When a tonearm is parked, this pin locks it down. It hangs from the arm's tongue into a rotating knob with a keyhole in its top. Take the knob's top face as zero.

The tongue's underside is at +0.1, with a 1.65 mm hole going up 3.7 mm. The knob's roof is 1.2 thick. Its keyhole has an eye 4.5 wide and a slot 2 wide, which the knob turns round the pin. Under the roof there is free height down to −4.3. A fixed lug beside the eye, its top at −1.7, must block the pin from swinging out until the arm is raised. A finger may tug the locked arm up with 2 N at its front end, 254 mm from the pivot; the pin is 43 mm from the pivot. 2,000 a year.

The keyhole sets both diameters. A 1.6 mm shank runs in the 2 mm slot, and a 3.2 mm head passes the 4.5 mm eye and then catches 0.4 mm on either side of the slot, inside its chamfer.

The head's upper face is at −1.5, about 0.3 under the roof, so the knob turns freely. The head is 0.8 thick and reaches to −2.3, which puts it 0.6 behind the lug. Its upper rim has a 0.2 chamfer that helps it into the slot.

The shank is bonded 3.6 mm deep in the tongue. A 2 N tug at the front puts 2 × 254 / 43 = 12 N on the pin. That loads the glue to 12 / (π × 1.6 × 3.6) = 0.66 MPa and the shank to 6 MPa.

Brass is ample for that. The pin is turned in light cuts and parted off in one set-up.

The model, in CadQuery:

```python
"""Rest pin. The lock knob's keyhole catches its head. z = 0 lies 9.2 above the knob's top face"""

import cadquery as cq

REST_PIN, REST_PIN_Z = (1.6, 3.2), (-11.5, -10.7, -5.5)  # shank and head across

(d, head), (low, neck, top) = REST_PIN, REST_PIN_Z

result = (
    cq.Workplane("XY", origin=(0, 0, low))
    .circle(head / 2)
    .extrude(neck - low)
    .faces(">Z")
    .edges()
    .chamfer(0.2)
    .faces(">Z")
    .workplane()
    .circle(d / 2)
    .extrude(top - neck)
    .faces(">Z")
    .edges()
    .chamfer(0.2)
)
```
